This member runs lengthwise in the welded frame of a machine cabinet, between two legs 40 mm square whose facing sides are 1,316 mm apart. Measured from its middle, cross members 40 mm wide meet it at ±240 and ±560 mm at the top of the frame, or at -460, -75 and 460 mm at the bottom; at the top each inner one presses down with up to 650 N; a sheet skin lies against its outer face; at the bottom a foot plate is also welded to its underside, from -90 to 10 mm. The cabinet stands indoors and is moved by lorry several times a year, and 300 members are needed annually.

The two loads act 418 mm from the ends, so the bending moment is 650 N x 0.418 m = 272 N m. A square tube of 40 x 40 x 3 mm matches the legs, which lets every joint be a plain butt weld with flush faces. Its section modulus of about 4,760 mm³ keeps the stress at 57 MPa, far below the 235 MPa yield of S235. Sag would be 2.5 mm with free ends and 0.5 mm with rigid ones; the welds put it between the two.

The tube is sawn square to 1,316 mm and needs no other shaping. Welding closes both ends, so one 3.4 mm hole halfway along one wall lets the hot air out. That wall must face into the cabinet: the skin would cover the hole on the outside, and the foot plate would cover it underneath. The frame is powder-coated after welding.

The model, in build123d:

```python
"""Long rail."""

from build123d import *

UP = (0, 0, 1)
RIGHT = (1, 0, 0)
FAR = (0, 1, 0)
CLEAR = {3: 3.4, 4: 4.5, 5: 5.5, 6: 6.6, 8: 9}
RIVET_NUT_D = 7
RIVET_NUT_HEAD = 10
SHEET = 2
WIDTH = 1400
TUBE, TUBE_WALL, TUBE_R = 40, 3, 5  # welded frame
LEG_X = WIDTH / 2 - SHEET - TUBE / 2
LONG_RAIL_L = 2 * LEG_X - TUBE


def at(point, way=UP, x=None):
    """A place whose z runs along way."""
    return Plane(origin=point, x_dir=x or (FAR if abs(way[0]) == 1 else RIGHT), z_dir=way).location


def bosses(points, way, diameter, length, mode=Mode.ADD):
    with Locations(*[at(p, way) for p in points]):
        Cylinder(diameter / 2, length, align=(Align.CENTER, Align.CENTER, Align.MIN), mode=mode)


def drilled(points, way, diameter, depth):
    bosses(points, way, diameter, depth, Mode.SUBTRACT)


def coned(points, way, wide, narrow, depth, below=0):
    with Locations(*[at(p, way) * Pos(0, 0, below) for p in points]):
        Cone(wide / 2, narrow / 2, depth, align=(Align.CENTER, Align.CENTER, Align.MIN), mode=Mode.SUBTRACT)


length = LONG_RAIL_L
holes = ((0, 0),)
size = CLEAR[3]

mouths = [(x, -TUBE / 2, z) for x, z in holes]
with BuildPart() as tube:
    with BuildSketch():
        RectangleRounded(TUBE, TUBE, TUBE_R)
        RectangleRounded(TUBE - 2 * TUBE_WALL, TUBE - 2 * TUBE_WALL, TUBE_R - TUBE_WALL, mode=Mode.SUBTRACT)
    extrude(amount=length / 2, both=True)
    drilled(mouths, FAR, size, TUBE_WALL + 1)
    if size == RIVET_NUT_D:
        coned(mouths, FAR, RIVET_NUT_HEAD, size, (RIVET_NUT_HEAD - size) / 2)

result = tube.part
```
